Inside the robot's vertical axis stands a fixed steel tube, bore 53.3 mm. A 27 mm bundle of leads, a 17 mm welding cable and an 8 mm gas hose pass up it and twist through 165° each way, all day. They must not rub on the steel.

Design the lining for the straight part of the tube. A flared mouth closes each end, and both mouths have a bore of 49 mm. Their inner ends face each other 139 mm apart, and the lining is held between them. Expect it to run up to 20 K warmer than when it was fitted. It carries no load beyond the cables leaning on it. It should come out when the cables are renewed. Yearly need: 400.

Cables that twist against a wall need a smooth, slippery surface with no step. Acetal gives that without grease. It is sold as thick-walled tube, not at 53 × 49 mm, so the part is bored and turned from a stock size such as 60 × 40 mm, and the edges of its bore are deburred.

The bore is 49 mm, flush with the mouths, so nothing catches at the joints. The cables then fill (27² + 17² + 8²)/49² = 45 % of it, and the rest is room to twist.

The outside is 53 mm, 0.3 mm under the steel bore, so the liner slides in and out by hand. That leaves a 2 mm wall, which is enough because the steel tube backs it all round.

Length is 138.6 mm, 0.4 mm short of the gap. Acetal grows about 0.11 mm per metre and kelvin: 0.139 × 0.11 × 20 = 0.3 mm. Cut to the full 139 mm it would push on the mouths when warm. The 0.1 mm left over is less than a saw holds, so the ends are faced on the lathe, to 138.6 +0/−0.2 mm.

The model, in OpenSCAD:

```openscad
// J1 tube liner.

$fn = 96;

TUBE_SEAT = 62;
TUBE_TOP = 226;
TUBE_FLANGE = [90, 5];
TUBE_FOOT = TUBE_SEAT - TUBE_FLANGE[1];
BELL_SPIGOTS = [6, 24];
LINER_D = 53;  // acetal tube, and the end play for its growth when warm
LINER_BORE = 49;
LINER_PLAY = 0.4;
LINER_L = TUBE_TOP - TUBE_FOOT - BELL_SPIGOTS[0] - BELL_SPIGOTS[1] - LINER_PLAY;
eps = 0.01;

module tube(inside, outside, length) {
    difference() {
        cylinder(d = outside, h = length);
        translate([0, 0, -eps])
            cylinder(d = inside, h = length + 2 * eps);
    }
}

tube(LINER_BORE, LINER_D, LINER_L);
```
